A survey drone needs a cross wall at y = 320 to 323 mm that keeps its nose in shape and stops the battery from sliding forward. It is bonded inside two 1 mm skins, which are about 150 mm wide here with the belly at z = 169, and must stay below a hatch frame at z = 252. The 2.5 kg battery pushes on it through a foam pad of 50 × 40 mm centred at x = 0, z = 215, with 75 N in a 3 g stop, and two 3.5 mm air hoses pass at x = -49, z = 203 to 207. The aircraft is built 120 times a year, and every gram in the nose counts.

This is a flat wall with a light load, so 3 mm birch plywood cut by laser does it, with no tool. The outline lies 1.15 mm under the skin's outside: 1 mm of skin and 0.15 of adhesive. The body tapers forward, so I take the smaller of the sections at the two faces; the wall then fits with square edges. At the sides the gap grows from 0.15 mm at the front face to about 1 mm at the rear one, and the adhesive fills only 0.5 mm, so I count on the front 1 mm of the edge alone. Over some 280 mm of edge that is 280 mm², which 75 N loads with 0.3 MPa, little for a structural adhesive. The top is cut level at z = 251.5, just under the hatch frame.

A 36 × 26 mm window in the middle saves weight and still leaves the foam pad a rim of 7 mm all round. Spread over about 1,110 mm² of rim, 75 N is 0.07 MPa. Two 34 mm holes at x = ±46, z = 205 lighten the sides, and the left one passes the hoses.

The part in FreeCAD (millimetres):

```python
"""Nose bulkhead, drawn flat: y is the aircraft's height z, and z runs aft from the front face at the aircraft's y = 323."""

import math
import FreeCAD as App
import Part
from FreeCAD import Vector

TAIL_END = -818
HULL = [
    (TAIL_END, 20, 166, 206, 186, 2, 2, 0),
    (-780, 21.5, 166, 206.5, 186, 2, 2.1, 0),
    (-720, 23.5, 166, 207.5, 186, 2, 2.2, 0),
    (-620, 28, 166, 212, 186, 2.1, 2.4, 0),
    (-500, 36, 166, 222.5, 187, 2.2, 2.7, 0),
    (-380, 48, 165.5, 242.5, 188, 2.3, 3, 0),
    (-260, 64.5, 165, 271, 189, 2.4, 3.3, 0),
    (-140, 83, 165, 302, 191, 2.4, 3.7, 0),
    (-40, 95, 165, 323, 192, 2.4, 4, 0),
    (50, 101, 166, 331, 193, 2.4, 4, 0),
    (135, 101, 168, 326, 194, 2.4, 3.8, 0),
    (175, 99, 169.5, 319.5, 194, 2.4, 3.6, 9),
    (230, 93.5, 171.5, 307, 194, 2.3, 3.2, 10),
    (310, 78, 175, 281, 194, 2.3, 2.7, 7),
    (380, 56, 179, 252.5, 195, 2.1, 2.3, 3),
    (430, 33, 183, 227.5, 195, 2, 2.1, 1),
    (460, 16, 187, 210, 195, 2, 2, 0),
    (472, 8, 190, 201.5, 195, 2, 2, 0),
    (477, 2.5, 193, 197, 195, 2, 2, 0),
]
DRAFT = math.tan(math.radians(1.2))  # back and belly fall away from the seam between the shells
CHINE_FLARE = 0.04  # share of the width by which the chine stands out from the domed back
SHELL_T = 1
GLUE = 0.15
BOND = SHELL_T + GLUE  # depth of the bulkhead's edge under the skin's outside, with an adhesive that fills 0.5
PLY = 3
NOSE_BULKHEAD = 320
BULKHEAD_TOP = 251.5
FAR = 1500


def bisect(values, x):
    """How many of the rising values are not above x."""
    return sum(value <= x for value in values)


def running_sum(steps):
    """The sums of the steps so far, from 0."""
    out = [0]
    for step in steps:
        out.append(out[-1] + step)
    return out


def fair(rows, count, spread=4):
    """Rows at even steps, on curves that pass through the given ones and never overshoot them."""
    steps = [math.hypot(b[0] - a[0], max(abs(v - u) for u, v in zip(a[1:spread], b[1:spread]))) for a, b in zip(rows, rows[1:])]
    rates = [[(v - u) / h for u, v in zip(a, b)] for a, b, h in zip(rows, rows[1:], steps)]
    slopes = [rates[0], *([2 * p * q / (p + q) if p * q > 0 else 0 for p, q in zip(a, b)] for a, b in zip(rates, rates[1:])), rates[-1]]
    starts, out = running_sum(steps), []
    for i in range(count):
        s = i * starts[-1] / (count - 1)
        k = min(bisect(starts, s) - 1, len(steps) - 1)
        t, h = (s - starts[k]) / steps[k], steps[k]
        out.append(tuple((1 + 2 * t) * (1 - t) ** 2 * a + t * (1 - t) ** 2 * h * p + t * t * (3 - 2 * t) * b + t * t * (t - 1) * h * q
                         for a, b, p, q in zip(rows[k], rows[k + 1], slopes[k], slopes[k + 1])))
    return out


def row_at(rows, station):
    """The row at any station, on the straight line between its neighbours."""
    k = min(max(bisect([row[0] for row in rows], station), 1), len(rows) - 1)
    t = (station - rows[k - 1][0]) / (rows[k][0] - rows[k - 1][0])
    return tuple(a + (b - a) * t for a, b in zip(rows[k - 1], rows[k]))


def inset_rows(rows, wall):
    """The rows of a rounded body, moved in by a wall that is measured square to its skin."""
    out = []
    for k, row in enumerate(rows):
        a, b = rows[max(k - 1, 0)], rows[min(k + 1, len(rows) - 1)]
        width, low, high = (wall * math.hypot(1, (b[i] - a[i]) / (b[0] - a[0])) for i in (1, 2, 3))
        out.append((row[0], row[1] - width, row[2] + low, row[3] - high, *row[4:]))
    return [row for row in out if min(row[1], row[4] - row[2], row[3] - row[4]) > 1]


def half_section(row, count):
    """Points (x, z) at even steps down the right side of a rounded body, from its back to its belly."""
    _, half, low, high, mid, n_above, n_below, *swell = row
    fine, lean = [], half * DRAFT * len(swell)
    for k in range(401):
        across, up = math.sin(k * math.pi / 400), math.cos(k * math.pi / 400)
        n = n_above if up > 0 else n_below
        x, h = abs(across) ** (2 / n), abs(up) ** (2 / n)
        if up > 0:
            flare = CHINE_FLARE * min((half - 19) / 30, 1) if swell and half > 19 else 0
            fine.append((half * x * (1 - flare + flare * math.exp(-(h / 0.22) ** 2)), mid + (high - mid - lean * x) * h))
        else:
            fine.append((half * x, mid - (mid - low - lean * x) * h - sum(swell) * max(1 - (x / 0.85) ** 2, 0) ** 2))
    run = running_sum(math.dist(a, b) for a, b in zip(fine, fine[1:]))
    inner = []
    for k in range(1, count):
        s = run[-1] * k / count
        i = bisect(run, s) - 1
        inner.append(tuple(a + (b - a) * (s - run[i]) / (run[i + 1] - run[i]) for a, b in zip(fine[i], fine[i + 1])))
    return [(0, fine[0][1]), *inner, (0, fine[-1][1])]


def spline(points, start, end):
    """A smooth cubic edge through the points, one unit of parameter apart, with the given derivatives at its ends."""
    last = len(points) - 1
    slopes, ratios = [start], [0]
    for i in range(1, last):
        ratios.append(1 / (4 - ratios[-1]))
        slopes.append(((points[i + 1] - points[i - 1]) * 3 - slopes[-1]) * ratios[-1])
    slopes.append(end)
    for i in range(last - 1, 0, -1):
        slopes[i] = slopes[i] - slopes[i + 1] * ratios[i]
    after = [p + m * (1 / 3) for p, m in zip(points, slopes)]
    before = [p - m * (1 / 3) for p, m in zip(points, slopes)]
    poles = [points[0], after[0], *(before[i] * 2 - after[i - 1] for i in range(1, last)), before[-1], points[-1]]
    curve = Part.BSplineCurve()
    curve.buildFromPolesMultsKnots(poles, [4] + [1] * (last - 1) + [4], [float(k) for k in range(last + 1)], False, 3)
    return curve.toShape()


def rounded_body(rows, count):
    """A smooth solid along y through the rows, the same left and right."""
    wires = []
    for row in rows:
        points = half_section(row, count)
        step, lean = math.dist(points[0], points[1]), DRAFT * (len(row) > 7)
        wires.append(Part.Wire([spline([Vector(side * x, row[0], z) for x, z in points],
                                       Vector(side, 0, -lean) * step, Vector(-side, 0, -lean) * step) for side in (1, -1)]))
    return Part.makeLoft(wires, True, False, False, 8)


def hull(depth=0.0):
    """The fuselage's body, or all that lies deeper than depth under its skin."""
    rows = [*fair(HULL, 56)[:-1], row_at(fair(HULL, 300), HULL[-1][0] - max(depth, 2 * depth - SHELL_T))]
    return rounded_body(inset_rows(rows, depth), 18)


def bulkhead_outline(y, depth):
    """The smaller of the fuselage's sections at a bulkhead's two faces, as a chain of arcs, with the height as the sketch's y."""
    slab = hull(depth).common(Part.makeBox(FAR, PLY, 2 * FAR, Vector(0, y, -FAR)))
    sections = [f for f in slab.Faces if isinstance(f.Surface, Part.Plane) and abs(f.Surface.Axis.y) > 0.999]
    rim = max(min(sections, key=lambda f: f.Area).Edges, key=lambda e: e.Length)
    right = [Vector(round(point.x, 4), point.z, 0) for point in rim.discretize(Number=49)]
    left = [Vector(-point.x, point.y, 0) for point in reversed(right)]
    ring = right + left[1:]
    arcs = [Part.Arc(*ring[k:k + 3]).toShape() for k in range(0, 96, 2)]
    return Part.Face(Part.Wire(arcs))


bulkhead = bulkhead_outline(NOSE_BULKHEAD, BOND).extrude(Vector(0, 0, PLY))

above = Part.makeBox(300, 100, PLY, Vector(-150, BULKHEAD_TOP, 0))
holes = [Part.makeCylinder(17, PLY, Vector(x, 205, 0)) for x in (-46, 46)]
window = Part.makeBox(36, 26, PLY, Vector(-18, 215 - 13, 0))
window = window.makeFillet(8, [e for e in window.Edges if e.BoundBox.ZLength > PLY / 2])

result = bulkhead.cut(above)
for tool in (*holes, window):
    result = result.cut(tool)

Part.show(result)
```
